Please design the top and side walls of a server power supply that slides into a 104 x 41 mm bay. Coordinates: x from centre, y from rear, z from underside.

- Tray inside: 100 wide, 13.5 high; catches 7 wide, 0.6 proud, at y 127/218/384, z 6.4.
- Tapped M3 below the top: (33,75) (33,149) (33,207) (12,25.7) (29.6,19.3) (-35.7,402) (35,421) (-27,565) (7,565) (41,565); each side: y 549.8, z 9.3.
- Fan 40x40x56, centred (-6.5,439.5), full 40 height; its bracket's lips surface at y 411.
- Spring contacts hook round 8.4 lands at y 538.3: nine fingers on top, three each side, pitch 9.8.
- Stuck-on pad 7x14 at (-43.8,66.3), sunk.
- Mains plug 40x16 at x 28.2, z 10 protrudes rearwards; air leaves above it.
- Front panel tabs: y 561, z 19.5-23.5.
- Handle, pivot y 572, z 31.5, stops on the walls at 70°, 125 N a side.

100,000 a year.

One folded U, 102 x 40 mm outside, leaves 1 mm to the bay. I take 1 mm galvanised steel from a progressive die; at this volume the many slots and holes then cost almost nothing each.

The walls snap over the tray's catches by 8.4 x 2 mm slots, so screws are only needed where something must be clamped. All screw holes are countersunk, because a raised head would rub in the bay.

Inside height is 38 mm, so the 40 mm fan gets a window and stands flush. Two tabs bent down in front of it hold its top.

At the rear, the right half is set back 13.5 mm and folded down to just above the plug. It has 21 vent holes, 3.6 mm square with 2 mm webs.

At the front, each wall has a flared notch for the panel's tab. Above it is a ledge sloped at 20°, so that the raised handle's tooth lands flat on it. The pad sits in a recess 0.6 mm deep.

The part in FreeCAD (millimetres):

```python
"""Cover."""

import math
import FreeCAD as App
import Part
from FreeCAD import Vector

W, H = 102, 40
T, R = 1, 1  # sheet, inside bend radius
BEND = T + R
STEP_X, STEP_Y = 3, 13.5  # the set-back half of the rear end
COVER_END, NOSE_W, NOSE_Y = 568.8, 95, 555
WALL_END, CHIN_Y, CHIN_Z = 563, 549, 12  # the walls' front edge and its sloping foot
KEY_Y, KEY_Z = 561, (19.5, 23.5)  # the bezel's tabs, in notches of that edge
CATCH_Y, CATCH_Z = (127, 218, 384), 6.4
SLOT_L, SLOT_H = 8.4, 2
WALL_HOLES = [(19, 7, 1.6), (265.5, 7, 1.6), (557, 12, 2.5)]  # y, z, diameter
VENT_X, VENT_Z, VENT_HOLE, VENT_PITCH = 29.2, 27.8, 3.6, 5.6
PAD_X, PAD_Y, PAD_W, PAD_L, PAD_SINK = -43.8, 66.3, 7, 14, 0.6
FAN_X = -6.5
FAN_Y = 439.5
FAN_S = 40
FAN_L = 56
FAN_FLANGES = [(-24.5, 7), (0, 20), (24.5, 7)]  # place, thickness
BRACKET_Y = FAN_Y - FAN_L / 2 - T / 2
LIPS = [(-41.3, -27.6, -13), (-16.3, 5.5, -7), (15, 40, 14)]  # from x, to x, reach along y
LIP_W = 5.3
STRIP_Y = 538.3
FINGER_PITCH, FINGER_W, TOP_FINGERS, SIDE_FINGERS = 9.8, 5, 9, 3
STRIP_LAND = 8.4
STRIP_SLOT = 1.4
FACE_Y = 579
BEZEL_T = 1.5
PIVOT_Y = 572
PIVOT_Z = 31.5
SWING = 70
TOOTH_BACK = 3
PLUG_Z = 10
PLUG_H = 16

SHIELD_SCREWS = [(33, y) for y in (75, 149, 207)]
REAR_SCREWS = [(12, 25.7), (29.6, 19.3)]
SEAM_SCREWS = [(-35.7, 402), (35, 421)]
BEZEL_SCREWS = [(x, 565) for x in (-27, 7, 41)]
SIDE_SCREW_Y, SIDE_SCREW_Z = 549.8, 9.3
TOP_SCREWS = SHIELD_SCREWS + REAR_SCREWS + SEAM_SCREWS + BEZEL_SCREWS
SCREW_HEAD = 5.5
SCREW_HOLE = 4.2

X, Y, Z = Vector(1, 0, 0), Vector(0, 1, 0), Vector(0, 0, 1)


def fold(x, y, foot):
    """A flange bent down from the top sheet, with its outer face at y and its lower edge at foot."""

    def p(dy, z):
        return Vector(x[0], y + dy, z)

    s = math.sqrt(0.5)
    outline = [
        Part.LineSegment(p(BEND + 1, H), p(BEND, H)),
        Part.Arc(p(BEND, H), p(BEND - BEND * s, H - BEND + BEND * s), p(0, H - BEND)),
        Part.LineSegment(p(0, H - BEND), p(0, foot)),
        Part.LineSegment(p(0, foot), p(T, foot)),
        Part.LineSegment(p(T, foot), p(T, H - BEND)),
        Part.Arc(p(T, H - BEND), p(BEND - R * s, H - BEND + R * s), p(BEND, H - T)),
        Part.LineSegment(p(BEND, H - T), p(BEND + 1, H - T)),
        Part.LineSegment(p(BEND + 1, H - T), p(BEND + 1, H)),
    ]
    wire = Part.Wire([edge.toShape() for edge in outline])
    return Part.Face(wire).extrude(Vector(x[1] - x[0], 0, 0))


def block(x, y, z):
    """A box between two values on each axis."""
    return Part.makeBox(x[1] - x[0], y[1] - y[0], z[1] - z[0], Vector(x[0], y[0], z[0]))


def opening(x, y, width, length):
    """A rectangle through the top sheet, centred on x and y."""
    return block((x - width / 2, x + width / 2), (y - length / 2, y + length / 2), (H - T, H))


def edges_along(shape, axis):
    return [e for e in shape.Edges if abs(e.tangentAt(e.FirstParameter).dot(axis)) > 0.999]


def rounded(shape, axis, radius):
    """The shape with all its edges along the axis filleted."""
    return shape.makeFillet(radius, edges_along(shape, axis))


def bent_block(width, height, radius):
    """A block as long as the cover, with its two long upper edges rounded."""
    body = block((-width / 2, width / 2), (0, COVER_END), (0, height))
    return body.makeFillet(radius, [e for e in edges_along(body, Y) if e.CenterOfMass.z > height / 2])


def fan_window():
    window = opening(FAN_X, FAN_Y, 24.4, FAN_L)
    for y, thick in FAN_FLANGES:
        window = window.fuse(opening(FAN_X, FAN_Y + y, FAN_S + 2, thick + 0.4))
    return rounded(window.removeSplitter(), Z, 0.8)


def screw_hole(point, way):
    """A hole through the sheet with a 90 degree countersink."""
    hole = Part.makeCylinder(SCREW_HOLE / 2, T, point, way)
    return hole.fuse(Part.makeCone(SCREW_HEAD / 2, 0, SCREW_HEAD / 2, point, way))


vent_end = STEP_Y + BEND
inside = bent_block(W - 2 * T, H - T, R)
cover = bent_block(W, H, BEND).cut(inside)

# stepped rear end with the vent
cover = (
    cover.cut(block((STEP_X, W), (0, STEP_Y), (0, H)))
    .cut(block((STEP_X, W), (0, vent_end + 0.5), (H - BEND, H)))
    .cut(block((W / 2 - BEND, W), (0, vent_end + 1.5), (H - BEND, H)))
    .fuse(fold((8.5, W / 2 - BEND), STEP_Y, PLUG_Z + PLUG_H / 2 + 0.2))
    .removeSplitter()
)

# front corners: room for the handle, the ledge that stops its teeth, and a flared notch for the bezel's tab
low, high = KEY_Z[0] - 0.05, KEY_Z[1] + 0.05
swing = math.radians(SWING)
ledge = [(y, PIVOT_Z + ((PIVOT_Y - y) * math.cos(swing) - TOOTH_BACK) / math.sin(swing)) for y in (NOSE_Y + 4, WALL_END)]
key = [(WALL_END, high + 0.6), (WALL_END - 1, high), (KEY_Y - BEZEL_T, high), (KEY_Y - BEZEL_T, low), (WALL_END - 1, low), (WALL_END, low - 0.6)]
corner = [(CHIN_Y - 1, -1), (FACE_Y, -1), (FACE_Y, H + 1), (NOSE_Y, H + 1), (NOSE_Y, H - 3),
          *ledge, *key, (WALL_END, CHIN_Z)]
outline = Part.makePolygon([Vector(0, y, z) for y, z in corner + corner[:1]])
notch = Part.Face(outline).extrude(Vector(5, 0, 0))
notch = notch.makeFillet(0.5, [e for e in edges_along(notch, X) if 0 < e.CenterOfMass.z < H])
for x in (-NOSE_W / 2 - 5, NOSE_W / 2):
    cover = cover.cut(notch.translated(Vector(x, 0, 0)))

# recess for the edge pad, with a relief at each end
pad_w, pad_l = PAD_W + 2 * PAD_SINK, PAD_L + 2 * PAD_SINK
pad = Part.makeBox(pad_w, pad_l, 1, Vector(PAD_X - pad_w / 2, PAD_Y - pad_l / 2, H - PAD_SINK))
pad = rounded(pad, Z, 1 + PAD_SINK)
pad = pad.makeChamfer(PAD_SINK, [e for e in pad.Edges if e.CenterOfMass.z < H - PAD_SINK + 0.01])
cover = cover.fuse(pad.translated(Vector(0, 0, -T)))
cover = cover.cut(pad)
for side in (-1, 1):
    y = PAD_Y + side * (PAD_L + 2) / 2
    cover = cover.cut(block((-W / 2, BEND - W / 2), (y - 0.7, y + 0.7), (H - BEND, H)))

# fan window, with slots for the bracket's lips and two tabs before the fan
cover = cover.cut(fan_window())
for left, right, way in [(LIPS[0][0], LIPS[1][1], -1), (LIPS[2][0] - 2, LIPS[2][1], 1)]:
    slot = opening((left + right) / 2, BRACKET_Y + way * (LIP_W - 0.7) / 2, right - left + 0.6, LIP_W + 0.7)
    cover = cover.cut(rounded(slot, Z, 0.5))
y = FAN_Y + FAN_L / 2 + 0.2
for tab in (FAN_X - 16.8, FAN_X + 16.8):
    cover = cover.cut(block((tab - 4.2, tab + 4.2), (y - 1, y + BEND + 0.5), (H - T, H)))
    cover = cover.fuse(fold((tab - 3.2, tab + 3.2), y, H - 5))
cover = cover.removeSplitter()

# slots for the base's catches, and tooling holes
for y in CATCH_Y:
    slot = block((-W, W), (y - SLOT_L / 2, y + SLOT_L / 2), (CATCH_Z - SLOT_H / 2, CATCH_Z + SLOT_H / 2))
    cover = cover.cut(rounded(slot, X, 0.5))
for y, height, d in WALL_HOLES:
    cover = cover.cut(Part.makeCylinder(d / 2, 2 * W, Vector(-W, y, height), X))

# slots for the grounding strips
slots = []
for side in (-1, 1):
    y = STRIP_Y + side * (STRIP_LAND + STRIP_SLOT) / 2
    for i in range(TOP_FINGERS):
        x = (i - (TOP_FINGERS - 1) / 2) * FINGER_PITCH
        slots.append(opening(x, y, FINGER_W + 0.4, STRIP_SLOT))
    for i in range(SIDE_FINGERS):
        z = H / 2 + (i - (SIDE_FINGERS - 1) / 2) * FINGER_PITCH
        half = (FINGER_W + 0.4) / 2
        slots.append(block((-W, W), (y - STRIP_SLOT / 2, y + STRIP_SLOT / 2), (z - half, z + half)))
cover = cover.cut(slots)

# countersunk screw holes
screws = [screw_hole(Vector(x, y, H), -Z) for x, y in TOP_SCREWS]
for side in (-1, 1):
    screws.append(screw_hole(Vector(side * W / 2, SIDE_SCREW_Y, SIDE_SCREW_Z), Vector(-side, 0, 0)))
cover = cover.cut(screws)

# vent holes
vents = []
for i in range(7):
    for j in range(3):
        x = VENT_X + (i - 3) * VENT_PITCH - VENT_HOLE / 2
        z = VENT_Z + (j - 1) * VENT_PITCH - VENT_HOLE / 2
        vents.append(rounded(Part.makeBox(VENT_HOLE, T, VENT_HOLE, Vector(x, STEP_Y, z)), Y, 0.5))
cover = cover.cut(vents)

result = cover.removeSplitter()
Part.show(result)
```
